The metal wrist of a classroom robot arm needs a cover that also carries a small contact board for the tools. Datum: the wrist's pivot axis, x forward, y up, z across.
- Wrist block: flat underside at y = -9.6 from x = 31 to 44, with M2.5 threads at x = 37.5, z = ±8. Its sides are at z = ±13.8, but stand out to ±16 above y = 4.1 behind x = 42.4. Behind the block two cheeks, their sides flush with the block's both below and above y = 4.1, run back to the pivot; they reach down to y = -11.2 and, round the pivot, back to x = -4.5. In front of the block the tool's seat, 25 mm wide, stands from y = 0.5 up and reaches forward to x = 59.9 at y = 29.
- Contact board: x = 44.5 to 59.4, 25 mm wide, 1 mm thick, underside at y = -6, holes at x = 55, z = ±9.5. Tools press on it with a few newtons.
- The forearm, 20 mm wide, enters from behind and swings.
- A tool slides down in front. Its 12 mm neck reaches y = -1.5, and its body passes in front of x = 62.2, leaning back 0.6° downward.
- Top at y = 29.

Pupils handle it daily. 1,500 a year; it comes off for cable work.

Everything enters from above, behind or in front, so the cover is a tub, open at the top and pushed on from below. At 1,500 a year a simple ABS moulding pays, and it gives a clean surface to handle.

The walls are 1.8 mm. They have 0.6° of draft, the same as the tool's lean, so the gap in front stays even at 0.2 mm. Outside it is 32.3 mm wide at the top, just over the metal sides, and 31.8 mm at y = 4, just under them; they show through a cut-out on each flank. A rear opening above a sill at y = -8 lets the forearm swing, and a slot in front passes the neck with 0.4 mm or more on each side.

Two low bosses meet the wrist block, and countersunk M2.5 screws hold the tub from below. Two taller ones, 5.2 mm high with 1.7 mm pilot holes, carry the board on tapping screws and take the contacts' push straight into the floor.

The part in CadQuery (millimetres):

```python
"""Socket housing."""

import math
import cadquery as cq


def both(x, y):
    return [(x, y), (x, -y)]


DRAFT = 1
LEAST_DRAFT = 0.6
CLEAR = {2: 2.4, 2.5: 2.9, 3: 3.4, 4: 4.5}
SUNK_HEAD = {2.5: 5.6, 3: 6.72, 4: 8.96}
TAPPING_PILOT = 1.7
WRIST_Z = 16
WRIST_TOP = 29
WRIST_LOW = -13
SOCKET_REAR, SOCKET_FRONT, SOCKET_WALL, SOCKET_SILL, WINDOW_CORNER = -5, 62, 1.8, -8, (42.5, 4)
SOCKET_BOSS = 1.6
SOCKET_SCREW = (37.5, 8)
CONTACT_Y = -6
CONTACT_SCREW = (55, 9.5)
TONGUE_LOW = -1.5
NECK_Z = 6


def slope(height, angle=DRAFT):
    return abs(height) * math.tan(math.radians(angle))


UPWARD = cq.Plane((0, 0, 0), (1, 0, 0), (0, 1, 0))  # its z runs along y, its y along -z


def socket_window():
    x, y = WINDOW_CORNER
    return (
        cq.Workplane("XY", origin=(0, 0, -20))
        .polyline([(-20, y), (x - 0.3, y), (x, WRIST_TOP + 10), (-20, WRIST_TOP + 10)])
        .close()
        .extrude(40)
        .edges(cq.selectors.NearestToPointSelector((x - 0.3, y, 0)))
        .fillet(8)
    )


def socket_plan(inset=0.0):
    """The outline at the top of the housing, facing down."""
    rear, front, half = SOCKET_REAR - slope(17, LEAST_DRAFT) + inset, SOCKET_FRONT - inset, WRIST_Z + 0.15 - inset
    r, f = 2.6 - inset, 4 - inset
    return (
        cq.Workplane("XZ", origin=(0, WRIST_TOP, 0))
        .moveTo(rear + r, -half)
        .lineTo(front - f, -half)
        .tangentArcPoint((front, -half + f), relative=False)
        .lineTo(front, half - f)
        .tangentArcPoint((front - f, half), relative=False)
        .lineTo(rear + r, half)
        .tangentArcPoint((rear, half - r), relative=False)
        .lineTo(rear, -half + r)
        .tangentArcPoint((rear + r, -half), relative=False)
        .close()
    )


def socket_openings():
    """At the rear for the forearm, and in front for the tool's neck."""
    high, z = WINDOW_CORNER[1] + 1, NECK_Z + 0.4
    rear = (
        cq.Workplane("YZ", origin=(SOCKET_REAR - 30, 0, 0))
        .polyline([(SOCKET_SILL, -14), (high, -14.4), (high, 14.4), (SOCKET_SILL, 14)])
        .close()
        .extrude(30 - SOCKET_REAR)
    )
    front = (
        cq.Workplane("YZ", origin=(SOCKET_FRONT - 4, 0, 0))
        .polyline([(TONGUE_LOW - 1, -z), (WRIST_TOP, -z - 0.35), (WRIST_TOP, z + 0.35), (TONGUE_LOW - 1, z)])
        .close()
        .extrude(5)
    )
    return rear, front


floor = WRIST_LOW + SOCKET_WALL
rear_opening, front_opening = socket_openings()

body = (
    socket_plan()
    .extrude(WRIST_TOP - WRIST_LOW, taper=LEAST_DRAFT)
    .faces("<Y")
    .edges()
    .fillet(1)
    .cut(socket_plan(SOCKET_WALL).extrude(WRIST_TOP - floor, taper=LEAST_DRAFT))
    .cut(socket_window())
    .cut(rear_opening)
    .cut(front_opening)
)

# posts for the contact screws, with drafted pilot holes
posts = (
    cq.Workplane(UPWARD)
    .workplane(offset=floor)
    .pushPoints(both(*CONTACT_SCREW))
    .circle(4.8 / 2)
    .extrude(CONTACT_Y - floor, taper=DRAFT)
)
pilot_depth = CONTACT_Y - (floor - 0.8)
pilots = (
    cq.Workplane("XZ", origin=(0, CONTACT_Y, 0))
    .pushPoints(both(*CONTACT_SCREW))
    .circle(TAPPING_PILOT / 2 + slope(pilot_depth, 0.5))
    .extrude(pilot_depth, taper=0.5)
)
body = body.union(posts).cut(pilots)

# bosses for the socket screws, countersunk from below
bosses = (
    cq.Workplane(UPWARD)
    .workplane(offset=floor)
    .pushPoints(both(*SOCKET_SCREW))
    .circle(8 / 2)
    .extrude(SOCKET_BOSS, taper=DRAFT)
)
result = (
    body.union(bosses)
    .copyWorkplane(cq.Workplane("XZ", origin=(0, WRIST_LOW, 0)))
    .pushPoints(both(*SOCKET_SCREW))
    .cskHole(CLEAR[2.5], SUNK_HEAD[2.5], 90)
)
```
